The solar car's motor needs slowing by about four to one, and this is the large gear on the rear axle.

**Mating pinion:** nylon, 7 teeth, module 0.3, 20°, profile shift +0.75, 3.0 mm over the tips, root radius 0.795 mm. Shaft centres are 5.52 mm, closing to 5.48 mm under the car's weight.

**Along the axle, from the car's middle (mm):** the chassis ends at 8.05, the pinion's teeth run from 8.1 to 10.1, and the wheel's boss seats against the gear at 10.4. The boss has a pocket 1.8 across and 0.5 deep. The axle floats 0.25 each way.

The axle is 1.0 mm steel, knurled to 1.05 mm, and its centre is 5.35 mm above the floor. Peak torque is 0.25 mNm. No lubricant, because children handle it. 100,000 a year.

Twenty-nine teeth give 4.14:1. Acetal runs dry against nylon, and an injection mould with a wire-eroded insert forms teeth this small.

The pinion's +0.75 shift would push an unshifted gear out to about 5.6 mm centres, and the pair would jam. A shift of −0.9 brings it back and leaves 0.13 mm of backlash at 5.52 mm. The tips are 9.16 mm across. They clear the pinion's root by 0.105 mm under load and the floor by 0.77 mm.

The teeth are 1.2 mm wide, from 8.7 to 9.9 mm. At full outward float they pass the pinion's end by only 0.05 mm.

A 2.8 mm hub runs from 8.3 to 10.4 mm. It keeps 0.25 mm from the chassis, seats on the wheel and lengthens the grip on the knurl. The bore is 0.985 mm. The gate goes on the outer hub face, where the wheel's pocket hides its stub.

CAD program (CadQuery, mm):

```python
"""Axle gear. z = 0 is the inner face of the teeth; the longer hub spaces the rim off."""

import math
import cadquery as cq

LEAD_IN = 0.3  # chamfer at the mouth of a bore
AXLE_D = 1.0
AXLE_PRESS_D = AXLE_D - 0.015  # bores of the rims and the gear, into which the knurls bite
AXLE_BEARING_D = 1.08
AXLE_LIFT = (AXLE_BEARING_D - AXLE_D) / 2  # under the car's weight an axle runs at the top of its bores
MODULE, PRESSURE_ANGLE, TIP_CLEARANCE = 0.3, 20, 0.105
PINION_D = 3
GEAR_TEETH, GEAR_SHIFT, GEAR_D, GEAR_W = 29, -0.9, 9.16, 1.2
GEAR_HUB_D, GEAR_HUB_IN, GEAR_HUB_OUT = 2.8, 0.4, 0.5
ROOT_R = 0.08
CENTRES = 5.52  # from the bore of the rear axle to the motor's seat


def section(points):
    """A half section (radius, z), to be revolved about z."""
    return cq.Workplane("XZ").polyline(points).close()


def press_bore(mouth, floor):
    """Half section of the axle's bore, from its chamfered mouth to the floor; here the floor is the outer hub face, so the bore runs right through."""
    r = AXLE_PRESS_D / 2
    return section([(0, mouth), (r + LEAD_IN, mouth), (r, mouth + LEAD_IN), (r, floor), (0, floor)])


def toothed_disc(teeth, shift, tip_d, mate_d, width):
    """Involute teeth, one of them centred on +x; the flanks run radially below the base circle, to a root that clears the mate's tips."""
    alpha = math.radians(PRESSURE_ANGLE)
    base_r, tip_r = MODULE * teeth / 2 * math.cos(alpha), tip_d / 2
    root_r = CENTRES - AXLE_LIFT - mate_d / 2 - TIP_CLEARANCE
    at_base = (math.pi / 2 + 2 * shift * math.tan(alpha)) / teeth + math.tan(alpha) - alpha
    rolls = [math.sqrt((tip_r / base_r) ** 2 - 1) * k / 5 for k in range(6)]
    flank = [(base_r * math.hypot(1, roll), at_base - roll + math.atan(roll)) for roll in rolls]

    def polar(r, a):
        return (r * math.cos(a), r * math.sin(a))

    pitch = 2 * math.pi / teeth
    outline = cq.Workplane("XY").moveTo(*polar(root_r, -at_base))
    for i in range(teeth):
        mid = i * pitch
        lower, upper = ([polar(r, mid + side * a) for r, a in flank] for side in (-1, 1))
        outline = (
            outline.lineTo(*lower[0])
            .spline(lower[1:], includeCurrent=True)
            .threePointArc(polar(tip_r, mid), upper[-1])
            .spline(upper[-2::-1], includeCurrent=True)
            .lineTo(*polar(root_r, mid + at_base))
            .threePointArc(polar(root_r, mid + pitch / 2), polar(root_r, mid + pitch - at_base))
        )
    return (
        outline.close()
        .extrude(width)
        .edges("|Z")
        .filter(lambda e: math.hypot(e.Center().x, e.Center().y) < root_r + 0.01)
        .fillet(ROOT_R)
    )


r, top = GEAR_HUB_D / 2, GEAR_W + GEAR_HUB_OUT
hub = section(
    [(0, -GEAR_HUB_IN), (r - 0.1, -GEAR_HUB_IN), (r, 0), (r, GEAR_W), (r - 0.1, top), (0, top)]
).revolve(360, (0, 0, 0), (0, 1, 0))
bore = press_bore(-GEAR_HUB_IN, top).revolve(360, (0, 0, 0), (0, 1, 0))

result = toothed_disc(GEAR_TEETH, GEAR_SHIFT, GEAR_D, PINION_D, GEAR_W).union(hub).cut(bore)
```
